We need a threaded seat for a swivel hoist ring. It is welded into a horizontal square steel tube, 50 × 50 mm with 4 mm walls, that carries a crane-hung lifter.

The tube has a 30 mm hole straight through its top and bottom walls. The ring has an M16 bolt that reaches 22 mm below its seat, and its base is 48 mm across and needs full, flat support. The pull is 4.9 kN.

At one setting of the lifter an M12 bolt crosses the tube horizontally, at mid-height and through the ring's axis. It must pass freely, with the ring in place. 150 a year, used outdoors.

The crossing bolt decides the height. Its hole, 12.5 mm, lies on the tube's axis, 25 mm below the top wall's outer face. If the ring sat on the tube itself, its 22 mm of thread would end 3 mm above that axis and hit the bolt. An 8 mm head lifts the seat, and the ring's thread then ends 5 mm above the bolt.

The head is 50 mm across, so the ring's 48 mm base is fully borne, and it is faced flat. The M16 thread is 25 mm deep, with a 14 mm bore running on through.

The body is 29.8 mm in diameter to drop into the 30 mm hole. It ends 4 mm below the tube, for a weld there as well as under the head.

It is turned from S355, which welds well to the tube. The head is turned 0.5 mm over height; facing it to 8 mm, tapping and cross-drilling follow the welding, so distortion does no harm.

The part in CadQuery (millimetres):

```python
"""Lift boss. The origin lies on the tube's axis, below the middle of the seat; z is up, and the crossing bolt runs along y."""

import cadquery as cq

PIN_PLAY = 0.5  # of the crossing bolt in its hole, with room for the coat
ARM = 50
LIFT_BOLT = 12
RING_BOSS, RING_BOLT, RING_THREAD, WELD_PLAY = 30, 16, 22, 0.2
RING_SEAT, RING_SEAT_H, RING_BOSS_OUT = 50, 8, 4  # the boss's faced head bears the whole base of the ring
PITCH = {3: 0.5, 4: 0.7, 5: 0.8, 6: 1, 8: 1.25, 10: 1.5, 12: 1.75, 16: 2}
BREAK = 0.5  # chamfer on turned ends


def round_part(profile):
    """A profile of (radius, z) turned about z."""
    return cq.Workplane("XZ").polyline(profile).close().revolve(360, (0, 0), (0, 1))


RING_CORE, RING_TAP = RING_BOLT - PITCH[RING_BOLT], RING_THREAD + 3
RING_TOP, RING_FOOT = ARM / 2 + RING_SEAT_H, -ARM / 2 - RING_BOSS_OUT

body = (RING_BOSS - WELD_PLAY) / 2
boss = (
    round_part([
        (0, RING_FOOT),
        (body - BREAK, RING_FOOT),
        (body, RING_FOOT + BREAK),
        (body, ARM / 2),
        (RING_SEAT / 2, ARM / 2),
        (RING_SEAT / 2, RING_TOP - BREAK),
        (RING_SEAT / 2 - BREAK, RING_TOP),
        (0, RING_TOP),
    ])
    .faces(">Z")
    .workplane(origin=(0, 0, RING_TOP))
    .cboreHole(RING_CORE, RING_BOLT, RING_TAP)
    .cut(cq.Workplane("XZ").circle((LIFT_BOLT + PIN_PLAY) / 2).extrude(ARM, both=True))
)

result = boss
```
